Unused sockets on the back of a workshop tester must be shut against dust. This door covers them all; a fingernail opens it, and it then lifts off. The adaptor must also plug in with the door shut.

Datum: the middle of the recess's sill, on the socket face. x points outward, z up, in mm.

- Recess: 52 wide, 42.5 high; the housing's skin lies at about x 3.2
- Two pockets in the sill at y ±15.5: 8.3 wide, 1.1 deep, from x 0.2 to 2
- Adaptor socket: axis at y -18.4, z 20.1
- Its rubber cap has a neck 9 in diameter, and a tether stud 2 in diameter at y -5.5, z 20.1; both grip a wall of 1.2
- A rubber seal on the back stands 1 off the socket face, on a band 1.1 to 2.15 inside the edge, and pushes outward with 3.5 N. Its two side catches, 6 high at z 21.5, hold 10 N together

Hands are oily. 10,000 a year.

This is a shallow moulded tray in ABS, 51.6 x 42.1 mm, with 0.2 mm of play in the recess. Its face is 1.2 mm thick, as the rubber cap's neck and stud require. A rim 2.15 mm wide stands 0.9 mm behind the face; it stiffens the door and carries the seal.

Two tabs at the foot, 7.8 mm wide and 1 mm thick, reach 0.8 mm into the sill's pockets. The door tips about them, so it needs no hinge pin and comes away once tilted.

The nail notch is at the top, where the lever is longest. With the catches at 21.5 mm, the seal's push at 21.2 and the notch at 40, opening takes (10 x 21.5 - 3.5 x 21.2) / 40 = 3.5 N. The notch is 15 mm wide and 1.1 deep. Its floor is undercut behind a 0.3 mm lip, so that an oily nail hooks in and does not slide off.

The rim is interrupted at each side for the rubber catches.

The part in build123d (millimetres):

```python
"""Port door. The brief's datum, the middle of the sill on the socket face, lies here at x 156.5, y 0, z 2.5; the axes point the same way."""

import math
from build123d import *
from build123d import draft as draft_faces

ADD = Mode.ADD
CUT = Mode.SUBTRACT
SIDES = (1, -1)
FAR = 200  # past every face
ROOT_R = 0.4
GAP = 0.1  # on each side of what a moulding locates
PORT_HALF = 26
PORT_Z = (2.5, 45)
PORT_R = (1.2, 2)
JACK_Y = -18.4
DOOR_X, DOOR_T, DOOR_PLAY, DOOR_RIM = (157.5, 159.6), 1.2, 0.2, 2.15
NAIL_NOTCH_W = 15
NAIL_NOTCH_H = 2.2
NAIL_NOTCH_X = 158.5
DOOR_LUG_Y, DOOR_LUG_W, DOOR_LUG_Z = -8.8, 1.3, 39.8
NAIL_LIP_T, NAIL_LIP_H = 0.3, 0.8  # the notch's floor falls inward, so that the nail hooks behind its edge
DOOR_TAB_Y, DOOR_TAB_W, DOOR_TAB_H, DOOR_TAB_T, DOOR_CATCH_Z, DOOR_CATCH_H, DOOR_CATCH = 15.5, 7.8, 0.8, 1, 24, 6, 0.4
BUNG_D = 9
BUNG_BARB = 0.7
TETHER_AT = (-5.5, 22.6)
TETHER_D = 2
PORT_BOARD_Z = 29.1
JACK_Z = PORT_BOARD_Z - 6.5
DOOR_CATCH_X, NAIL_FLOOR_Z = DOOR_X[0] + DOOR_TAB_T - DOOR_CATCH / 2, PORT_Z[1] - DOOR_PLAY - NAIL_NOTCH_H - NAIL_LIP_H
DOWN = Rot(180, 0, 0)


def tan(degrees):
    return math.tan(math.radians(degrees))


def polygon(plane, points):
    """A sketch through points (u, v), or (u, v, corner radius)."""
    area = sum(a[0] * b[1] - b[0] * a[1] for a, b in zip(points, [*points[1:], points[0]]))
    with BuildSketch(plane) as sketch:
        Polygon(*[p[:2] for p in points[:: 1 if area > 0 else -1]], align=None)
        for u, v, radius in (p for p in points if len(p) > 2 and p[2]):
            fillet(sketch.vertices().sort_by_distance((u, v, 0))[0], radius)
    return sketch.sketch


def span(middle, size):
    return (middle - size / 2, middle + size / 2)


def upright(points):
    """A closed outline from its half on +u."""
    return [*points, *[(-p[0], *p[1:]) for p in points[::-1] if p[0]]]


def pad(points, z, draft=0, mode=ADD, edge=0, plane=Plane.XY):
    """An outline (x, y), extruded from z[0] to z[1]; it narrows by the draft on its way, and its far end has edges of radius edge."""
    way, turn = (1, Location()) if z[1] > z[0] else (-1, DOWN)
    with BuildPart() as boss:
        extrude(polygon(Plane.XY, [(x, way * y, *radius) for x, y, *radius in points]), abs(z[1] - z[0]))
        if draft:
            draft_faces(boss.faces().sort_by(Axis.Z)[1:-1], Plane.XY, draft)
        if edge:
            fillet(boss.faces().sort_by(Axis.Z)[-1].edges(), edge)
    add(plane.offset(z[0]) * (turn * boss.part), mode=mode)


def run_x(points, x, mode=ADD):
    """An outline (y, z), extruded from x[0] to x[1]."""
    extrude(polygon(Plane.YZ.offset(min(x)), points), abs(x[1] - x[0]), dir=(1, 0, 0), mode=mode)


def block_x(x, y, z, r=0, mode=ADD):
    run_x([(y[0], z[0], r), (y[1], z[0], r), (y[1], z[1], r), (y[0], z[1], r)], x, mode)


def run_y(points, y, mode=ADD):
    """An outline (x, z), extruded from y[0] to y[1]."""
    extrude(polygon(Plane.XZ.offset(-min(y)), points), abs(y[1] - y[0]), dir=(0, 1, 0), mode=mode)


def rods(places, d, x, mode=ADD, draft=0):
    """Round bosses or holes along x, at places (y, z), of diameter d at x[0]."""
    length = abs(x[1] - x[0])
    with Locations(*[Pos(sum(x) / 2, y, z) * Rot(0, math.copysign(90, x[1] - x[0]), 0) for y, z in places]):
        if draft:
            Cone(d / 2, d / 2 - length * tan(draft), length, mode=mode)
        else:
            Cylinder(d / 2, length, mode=mode)


def door_outline(inset):
    gap = DOOR_PLAY + inset
    return upright([(PORT_HALF - gap, z + inward * gap, max(r - gap, ROOT_R)) for z, inward, r in zip(PORT_Z, SIDES, PORT_R)])


def door_catches(mode):
    """Two rubber blocks in the rim, each with a lead-in and a steep back; together they hold about 10 N, and 3.5 N at the nail notch frees them."""
    rim, back, root, crest = DOOR_X[0], DOOR_X[0] + DOOR_TAB_T, PORT_HALF - DOOR_PLAY - DOOR_RIM, PORT_HALF + DOOR_CATCH
    catch = [(rim, root), (rim, PORT_HALF - GAP / 2), (DOOR_CATCH_X - GAP, crest), (DOOR_CATCH_X, crest), (back, PORT_HALF), (back, root)]
    for side in SIDES:
        pad([(x, side * y) for x, y in catch], span(DOOR_CATCH_Z, DOOR_CATCH_H), mode=mode)


inside, top = DOOR_X[1] - DOOR_T, PORT_Z[1] - DOOR_PLAY
with BuildPart() as door:
    run_x(door_outline(0), DOOR_X)
    fillet(door.faces().sort_by(Axis.X)[-1].edges(), 0.3)
    run_x(door_outline(DOOR_RIM), (DOOR_X[0], inside), CUT)
    fillet(door.faces().filter_by(Axis.X).sort_by(Axis.X)[1].edges(), 0.3)
    block_x((DOOR_X[0], inside), span(0, NAIL_NOTCH_W + 3), (NAIL_FLOOR_Z - 1, top - 1), r=0.8)
    block_x((DOOR_X[0], inside), span(DOOR_LUG_Y, DOOR_LUG_W), (DOOR_LUG_Z, top - 1), r=0.4)
    # The nail notch, undercut behind its pull lip
    block_x((NAIL_NOTCH_X, FAR), span(0, NAIL_NOTCH_W), (top - NAIL_NOTCH_H, FAR), r=0.6, mode=CUT)
    run_y([(NAIL_NOTCH_X, NAIL_FLOOR_Z), (DOOR_X[1] - NAIL_LIP_T, top - NAIL_NOTCH_H), (NAIL_NOTCH_X, top - NAIL_NOTCH_H)], span(0, NAIL_NOTCH_W - 1.2), CUT)
    for side in SIDES:
        block_x((DOOR_X[0], DOOR_X[0] + DOOR_TAB_T), span(side * DOOR_TAB_Y, DOOR_TAB_W), (PORT_Z[0] - DOOR_TAB_H, PORT_Z[0] + 1), r=0.3)
    door_catches(CUT)
    rods([(JACK_Y, JACK_Z)], BUNG_D + 2 * BUNG_BARB, (DOOR_X[0], inside), CUT)
    rods([(JACK_Y, JACK_Z)], BUNG_D, DOOR_X, CUT)
    rods([TETHER_AT], TETHER_D, DOOR_X, CUT)

result = door.part
```
